Two of these stand upright in each arm of a quadcopter and carry the motor's thrust to the body. With x = 0 at the root, the part is gripped there between two 2.5 mm plates whose faces are 25 mm apart, held by posts 25 +0/-0.05 mm long, through slots 9 x 4.1 mm; at x = 123.5 mm it holds two 2 mm plates 10 mm apart, centred on the same mid-height and held by posts 10 +0/-0.05 mm long, through slots 6.5 x 4.1 mm. Its share of the thrust is 21 N upward, acting 21 mm beyond the tip slots, and since crews break arms, it must be replaceable without bonding and fit any of the eight places; 2,400 a year are needed, light and cheap, and motor wires are tied along it.

The moment grows from the tip to 21 N x 144 mm = 3.0 N m at the root, and the depth grows with it from 10 to 25 mm. Chords 4 mm deep in 4 mm phenolic laminate then see about 7 to 9 MPa where they have their full depth, and about 11.5 MPa where the notches beside the root tabs leave 3.15 mm of it, before the rise at notches and window corners. Posts and diagonals, also 4 mm wide, leave seven windows that save weight and take cable ties.

Both edges taper alike, so the piece fits either way up and on either side.

The joint is dry. The shoulders stand 0.05 mm proud at each plate. The height over them must be held to 25.1 ±0.05 mm at the root and 10.1 ±0.05 mm at the tip: they then stand 0.05 to 0.2 mm proud of the posts in all, so the posts' screws always pull the plates onto them. Notches of 0.9 mm radius beside each tab keep its ends flat down to the root, where they bear. The tabs have 0.1 mm of play and 0.3 mm rounded corners to lead them in. The sheet must be gauged to 4 ±0.05 mm, since ordinary 4 mm laminate varies by more than that play and a spare could jam in its slots.

Routing with a 1.5 mm cutter suits the 0.9 mm inside radii.

The part in build123d (millimetres):

```python
"""Truss."""

import functools
import math
from build123d import *

BODY_T = 2.5
TRUSS_T = 4
MOTOR_T = 2
BODY_GAP = 25
TIP_GAP = 10
TIP_RISE = (BODY_GAP - TIP_GAP) / 2  # both chords taper alike, so a truss fits either way up
ROOT_SLOT, TIP_SLOT = 9, 6.5
TAB_PLAY, LEAD_IN = 0.1, 0.3
NIP = 0.05
NOTCH_R = 0.9  # routed into the shoulder beside each tab, whose ends stay flat down to their roots
TRUSS_HEEL, TAPER_FROM, TAPER_TO, TIP_TAB, TRUSS_TOE = -11, 8, 113, 123.5, 130.5
CHORD, WEB, TRUSS_WINDOW_R = 4, 4, 0.9
WINDOWS_FROM, WINDOWS_TO = -3.5, 110
TRUSS_POSTS = (30.5, 61.5, 86)
DIAGONALS, DIAGONAL_ANGLE = (13.5, 48.5, 75.5), 31  # where each crosses half height


def rounded(corners):
    """A polygon whose corners are (x, y, radius)."""
    with BuildSketch() as sketch:
        with BuildLine():
            FilletPolyline(*[c[:2] for c in corners], radius=[c[2] for c in corners], close=True)
        make_face()
    face = sketch.face()
    return face if face.normal_at().Z > 0 else -face


@functools.cache
def make_truss():
    """Lies flat: x along the arm, y up from the bottom plate."""
    tip_top, middle = TIP_RISE + TIP_GAP, BODY_GAP / 2
    web_field = [(WINDOWS_FROM, CHORD), (TAPER_FROM, CHORD), (TAPER_TO, TIP_RISE + CHORD), (TAPER_TO, tip_top - CHORD),
                 (TAPER_FROM, BODY_GAP - CHORD), (WINDOWS_FROM, BODY_GAP - CHORD)]
    root, tip = (-NIP, BODY_GAP + NIP), (TIP_RISE - NIP, tip_top + NIP)
    tabs = [(0, ROOT_SLOT - TAB_PLAY, *root, BODY_T - NIP), (TIP_TAB, TIP_SLOT - TAB_PLAY, *tip, MOTOR_T - NIP)]
    with BuildSketch() as windows:
        Polygon(*web_field, align=None)
        with Locations((WINDOWS_TO, 0)):
            Rectangle(TAPER_TO, BODY_GAP, align=Align.MIN, mode=Mode.SUBTRACT)
        with Locations(*[(x, middle) for x in TRUSS_POSTS]):
            Rectangle(WEB, BODY_GAP, mode=Mode.SUBTRACT)
        for x, start, end in zip(DIAGONALS, (TRUSS_HEEL, *TRUSS_POSTS), TRUSS_POSTS):
            with Locations((x, middle)):
                Rectangle((end - start) / math.cos(math.radians(DIAGONAL_ANGLE)), WEB, rotation=-DIAGONAL_ANGLE, mode=Mode.SUBTRACT)
        offset(amount=-TRUSS_WINDOW_R, kind=Kind.INTERSECTION)
        offset(amount=TRUSS_WINDOW_R)
    with BuildPart() as truss:
        with BuildSketch():
            add(rounded([(TRUSS_HEEL, root[0], LEAD_IN), (TAPER_FROM, root[0], 0), (TAPER_TO, tip[0], 10), (TRUSS_TOE, tip[0], LEAD_IN),
                         (TRUSS_TOE, tip[1], LEAD_IN), (TAPER_TO, tip[1], 10), (TAPER_FROM, root[1], 0), (TRUSS_HEEL, root[1], LEAD_IN)]))
            for x, length, low, high, height in tabs:
                with Locations((x, (low + high) / 2)):
                    RectangleRounded(length, high - low + 2 * height, LEAD_IN)
                    with GridLocations(length + 2 * NOTCH_R, high - low, 2, 2):
                        Circle(NOTCH_R, mode=Mode.SUBTRACT)
            add(windows.sketch, mode=Mode.SUBTRACT)
        extrude(amount=TRUSS_T)
    return truss.part


result = make_truss()
```
